The iron core of a lathe spindle's built-in synchronous motor carries the winding and leads the magnets' field round it.

- Rotor: 8 poles, 138 mm outside, 140 mm long, with 139 mm end rings that must pass through the core at assembly. Peak field in the gap is 0.8 T.
- Winding: 36 coils in two layers, so two coil sides share a slot. Each side has 6 turns of six 0.95 mm wires, laid in from the bore. Paper 0.25 mm thick lines the slots, and strips 5.9 x 1.5 mm close them.
- Cooling jacket: aluminium, bore 200 JS7, 201 mm long up to a shoulder. It is warmed to go on, and has a keyway 4 mm wide and 2.2 mm deep at 45°.
- Torque 114 N m for short periods; speed up to 4,500 rpm.
- 400 cores a year.

Eight poles at 4,500 rpm reverse the field at 300 Hz, so solid iron would overheat. The core is a stack of 0.35 sheets, 140 long like the rotor. That is 400 sheets a core and 160,000 a year, which pays for a stamping die. The sheets are bonded, because welds would join them electrically.

The bore is 140: a 1 mm air gap, and 0.5 round the rotor's end rings.

The 36 slots widen outward so that the teeth stay parallel, 6.7 wide. Each tooth gathers the field of a 12.2 pitch, so it carries 12.2 x 0.8 / 6.7 = 1.5 T, short of hard saturation. The 11 of iron behind the slots carries about 1.3 T. A slot has 121 mm² for 51 mm² of copper, the paper and the gaps between round wires. Its mouth is 2.5, enough to feed the wires in, and a groove behind it holds the strip.

The outside is ground to 200.1 for the shrink fit. The key's notch lies behind a tooth, where the iron is deepest.

CAD program (FreeCAD, mm):

```python
"""Stator core."""

from math import cos, radians, tan
import FreeCAD as App
import Part
from FreeCAD import Vector

SHRINK = 0.05  # interference with the jacket's bore, on the radius; 0.1 on the diameter
CORE_L = 140
STATOR_D, STATOR_BORE, SLOTS = 200, 140, 36
STATOR_KEY, STATOR_KEY_ANGLE, KEY_PLAY = (40, 4, 4), 45, 0.2  # DIN 6885 A, behind a tooth; holds the core when a hot jacket lets go
JACKET_KEYWAY_R = (STATOR_D + STATOR_KEY[2]) / 2 + KEY_PLAY
SLOT_MOUTH, WEDGE_R, WEDGE_T, WEDGE_W, SLOT_R, SLOT_FILLET = 2.5, 71, 1.5, 6, 89, 2
CLOSER_R = WEDGE_R + WEDGE_T

Z = Vector(0, 0, 1)


def keyway(inner, outer):
    """Section of the stator's keyway between two radii."""
    slot = Part.makePlane(outer - inner, STATOR_KEY[1], Vector(inner, -STATOR_KEY[1] / 2, 0))
    return slot.rotated(Vector(), Z, STATOR_KEY_ANGLE)


def slot_half(r, inset):
    """Half the width of a slot between parallel teeth, at a radius, less a layer on its flanks."""
    flare = radians(180 / SLOTS)
    return WEDGE_W / 2 + (r - CLOSER_R) * tan(flare) - inset / cos(flare)


def slot_body(inset=0):
    """One slot behind its wedge, less a layer on its flanks and floor."""
    top, floor = CLOSER_R, SLOT_R - inset
    narrow, wide = (slot_half(r, inset) for r in (top, floor))
    points = [(top, -narrow), (floor, -wide), (floor, wide), (top, narrow), (top, -narrow)]
    outline = Part.makePolygon([Vector(x, y, 0) for x, y in points])
    slot = Part.Face(outline).extrude(Z * CORE_L)
    corners = [e for e in slot.Edges
               if abs(e.CenterOfMass.x - floor) < 0.01 and abs(e.Length - CORE_L) < 0.01]
    return slot.makeFillet(SLOT_FILLET - inset, corners)


core = Part.makeCylinder((STATOR_D + 2 * SHRINK) / 2, CORE_L)
core = core.cut(Part.makeCylinder(STATOR_BORE / 2, CORE_L))
core = core.cut(keyway((STATOR_D - STATOR_KEY[2]) / 2, JACKET_KEYWAY_R).extrude(Z * CORE_L))

wedge = Part.makeBox(WEDGE_T, WEDGE_W, CORE_L, Vector(WEDGE_R, -WEDGE_W / 2, 0))
mouth = Part.makeBox(4 * WEDGE_T, SLOT_MOUTH, CORE_L,
                     Vector(WEDGE_R + WEDGE_T / 2 - 2 * WEDGE_T, -SLOT_MOUTH / 2, 0))
slot = slot_body().multiFuse([wedge, mouth]).removeSplitter()
core = core.cut([slot.rotated(Vector(), Z, i * 360 / SLOTS) for i in range(SLOTS)])

result = core.removeSplitter()
Part.show(result)
```
